A flameproof steel hull has two rooms, one for motors and one for electronics. This part keeps an explosion in either room from reaching the other.

- The hull is 424 mm wide inside. A bar across its mouth has its underside 186 mm above the floor.
- Pressure: 1 MPa from either side, without yielding.
- Cable entries, from the hull's middle and the floor:
  - M20 x 1.5 at ±105 mm, 47 mm up
  - M25 x 1.5 at ±150 mm, 47 mm up
  - M20 x 1.5 at ±170 mm, 167 mm up
- Each entry needs at least five full threads.
- Dry air inside; 200 a year.

The part must close a gap of 424 by 186 mm and hold 1 MPa, so it is a flat plate of S355, which welds to the hull all round.

Thickness comes from two checks. As a strip held at floor and bar, 8 mm gives 1 × 186² / (2 × 8²) = 270 MPa, below the yield of 355; 6 mm would give 480. The entries have a pitch of 1.5 mm, so 8 mm holds 5.3 threads, where 6 mm would hold four. One thickness thus serves both, and no bosses are needed.

The outline and the six holes are laser cut in one go, and the holes are then tapped: four M20 and two M25. The upper pair keeps 9 mm of plate between hole and top edge. The plate is painted with the hull.

The model, in build123d:

```python
"""Partition, drawn flat: x runs across the hull from its middle, y up from the ground, with the hull's floor at 138, and z through the plate.

Threaded holes are drawn plain, at the thread's outer diameter."""

from build123d import *

HULL_FLOOR = 130
HULL_Y = 220  # half width
WALL = 8
LID_TOP = 365
LID_PLATE = 15
MILLED = 2
LID_UNDER = LID_TOP - LID_PLATE
JOINT_Z = LID_UNDER + MILLED
INNER_Y = HULL_Y - WALL
FLOOR_TOP = HULL_FLOOR + WALL
CAP_BAR = (45, 30)
PARTITION_GLANDS = [(s * y, z) for s in (-1, 1) for y, z in ((105, 185), (150, 185), (170, 305))]  # across the hull, and up from the ground
NARROW = "Narrow gland"
POWER = "Motor bushing"
PARTITION_ENTRIES = 2 * [NARROW, POWER, NARROW]
X, Y, Z = Vector(1, 0, 0), Vector(0, 1, 0), Vector(0, 0, 1)
CUT = Mode.SUBTRACT


def facing(point, way, x_dir=None):
    """A place whose z points along way."""
    way = Vector(way)
    return Location(Plane(Vector(point), x_dir=x_dir or (Y if abs(way.X) > 0.9 else X - way * way.X), z_dir=way))


def on(z, points, way=1):
    """Places on a face at height z that looks up (1) or down (-1)."""
    return [facing((x, y, z), Z * way) for x, y in points]


def outline(*corners, plane=Plane.XY):
    """A face from corners (x, y) or (x, y, radius), looking along the plane's z."""
    turn = sum(a[0] * b[1] - a[1] * b[0] for a, b in zip(corners, corners[1:] + corners[:1]))
    face = Face(Wire.make_polygon([c[:2] for c in corners[::1 if turn > 0 else -1]]))
    for x, y, radius in (c for c in corners if len(c) > 2):
        face = face.fillet_2d(radius, [face.vertices().sort_by_distance((x, y, 0))[0]])
    return plane * face


def post(d, z0, z1, *ats, mode=Mode.ADD):
    """Round bars from z0 to z1 along each place's z."""
    with Locations(*(ats or [Pos()])), Locations((0, 0, (z0 + z1) / 2)):
        Cylinder(d / 2, abs(z1 - z0), mode=mode)


def bore(d, depth, *ats):
    post(d, -depth, 0, *ats, mode=CUT)


def plate(face, thickness, *holes):
    """A flat piece on z = 0; holes as (diameter, points)."""
    with BuildPart() as piece:
        extrude(face, thickness)
        for d, points in holes:
            bore(d, thickness, *on(thickness, points))
    return piece.part


PARTITION_TOP = JOINT_Z + MILLED - CAP_BAR[1]

result = plate(outline((-INNER_Y, FLOOR_TOP), (INNER_Y, FLOOR_TOP), (INNER_Y, PARTITION_TOP), (-INNER_Y, PARTITION_TOP)), WALL, *[(25 if name == POWER else 20, [at]) for name, at in zip(PARTITION_ENTRIES, PARTITION_GLANDS)])
```
